- Needed: 600 a year, one under each robot base.
- Job: close the base from below and carry a flat coil of cables, 2.4 m long and about 5 kg, which glides on it as the robot turns.
- Datum: the turning axis, at the underside of the base's foot.
- The opening to cover is 786 mm across.
- Eight M6 threads in the foot, on an 824 mm circle, the first 22.5° from the foot's side.
- Eight round feet, 76 across, stand 6 mm down from the datum at (±360, ±268) and (±268, ±360).
- Below: four support pads, 6 mm down, reach in to 394 mm from the axis on the diagonals. Elsewhere there is 16 mm of room.
- A turning foot covers the middle, 66 mm wide and 8 mm above the datum. The coil stays outside it, but may sweep the rest of the opening.
- Hose water gets into the base and must run out.

The tray must overlap a 786 mm opening, yet stay inside feet that begin 406 mm out on the diagonals. A round plate large enough to take the screws at 412 would hit them. An octagon fits both: its flats lie at 400, and its corners reach 431 and carry the screws.

It is flat sheet, laser-cut in one operation with no bends. I choose 2 mm. Under its own weight and the coil's, a plate held round its edge sags about 3 mm, well within the 16 mm below. At the flats the sheet lies in the 6 mm gap above the pads with 4 mm to spare.

Galvanised steel needs no painting afterwards, and zinc protects thin cut edges. The cables glide on the plain surface, since all holes lie outside the coil's track.

A 20 mm hole in the middle, where the sheet sags lowest, drains the water. Corners are rounded to 20 for handling.

The part in build123d (millimetres):

```python
"""Coil tray. Drawn upside down: z = 0 is the upper face, which lies against the foot, and z points down."""

from math import cos, pi, radians, sin, tan
from typing import NamedTuple
from build123d import *

CLEAR = {3: 3.4, 4: 4.5, 5: 5.5, 6: 6.6, 8: 9, 10: 11, 12: 13.5, 16: 17.5, 24: 26}
DRILL_POINT = 118
LEAD_IN = 0.6
CENTRE = ((0, 0),)


def polar(r, angle):
    return r * cos(radians(angle)), r * sin(radians(angle))


def circle_of(d, count, start=None):
    """Spots on a pitch circle; without a start they straddle the x axis."""
    return [polar(d / 2, (180 / count if start is None else start) + 360 * k / count) for k in range(count)]


class Seat(NamedTuple):
    """A round face or bore. The plane is its floor, and metal is taken from depth above it."""
    plane: Plane
    d: float
    depth: float
    inner: float = 0
    mouth: float = 0  # a bore that fits: the height of its chamfered mouth
    spots: list = CENTRE


class Pad(NamedTuple):
    """An oblong face. The plane is its floor, and metal is taken from depth above it."""
    plane: Plane
    length: float
    width: float
    depth: float
    spots: list = CENTRE
    corner: float = 10


class Bolts(NamedTuple):
    size: int
    circle: float
    count: int
    gaps: tuple = ()  # places that are left out

    def turned(self, angle):
        return [spot for k, spot in enumerate(circle_of(self.circle, self.count, 180 / self.count + angle)) if k not in self.gaps]

    @property
    def spots(self):
        return self.turned(0)


TRAY, TRAY_SHEET, TRAY_DRAIN, TRAY_SCREWS = 800, 2, 20, Bolts(6, 824, 8)  # an octagon under the base, on which the trunk's coil glides


def outline(points):
    """A polygon. A third number on a point rounds that corner."""
    with BuildSketch() as sketch:
        Polygon(*[p[:2] for p in points], align=None)
        for x, y, radius in (p for p in points if len(p) > 2):
            fillet(sketch.vertices().sort_by_distance((x, y))[0], radius)
    return sketch.sketch


def disc(d, spots=CENTRE):
    with BuildSketch() as sketch, Locations(*spots):
        Circle(d / 2)
    return sketch.sketch


def oblong(length, width, radius=0, spots=CENTRE):
    with BuildSketch() as sketch, Locations(*spots):
        RectangleRounded(length, width, radius) if radius else Rectangle(length, width)
    return sketch.sketch


def turn(points, plane=Plane.XY, mode=Mode.ADD):
    """Revolves a profile of (radius, z) about the plane's normal."""
    revolve(Plane(plane.origin, plane.x_dir, -plane.y_dir) * outline(points), Axis(plane.origin, plane.z_dir), mode=mode)


def hole_profile(h):
    core, bottom = h.core / 2, h.core_depth + h.through
    points = [(0, 0.5), (h.sink[0] / 2, 0.5), (h.sink[0] / 2, -h.sink[1]), (h.d / 2, -h.sink[1])] if h.sink[0] else [(0, 0.5), (h.d / 2, 0.5)]
    if h.through:
        return points + [(h.d / 2, -bottom), (0, -bottom)]
    if bottom > h.depth:
        points += [(h.d / 2, -h.depth), (core, -h.depth)]
    return points + [(core, -bottom), (0, -bottom - core / tan(radians(DRILL_POINT / 2)))]


def seat_profile(s):
    a, b, top = s.inner / 2, s.d / 2, s.depth + 0.5
    wall = [(b, s.mouth - LEAD_IN), (b + LEAD_IN, s.mouth), (b + LEAD_IN, top)] if s.mouth else [(b, top)]
    return [(a, 0), (b, 0), *wall, (a, top)]


def cutter(cut):
    """What one hole, seat or pad takes away, about its own origin."""
    with BuildPart() as part:
        if isinstance(cut, Pad):
            extrude(oblong(cut.length, cut.width, cut.corner), cut.depth + 0.5)
        else:
            turn(seat_profile(cut) if isinstance(cut, Seat) else hole_profile(cut))
    return part.part


def machine(*cuts):
    for cut in cuts:
        tool = cutter(cut)
        with Locations(*[cut.plane.location * Pos(x, y) for x, y in cut.spots]):
            add(tool, mode=Mode.SUBTRACT)


def plate(blank, thickness, *cuts):
    with BuildPart() as part:
        extrude(blank, thickness)
        machine(*cuts)
    return part.part


def tray_blank():
    octagon = outline([(*spot, 20) for spot in circle_of(TRAY / cos(pi / 8), 8)])
    return octagon - disc(CLEAR[TRAY_SCREWS.size], TRAY_SCREWS.spots) - disc(TRAY_DRAIN)


result = plate(tray_blank(), TRAY_SHEET)
```
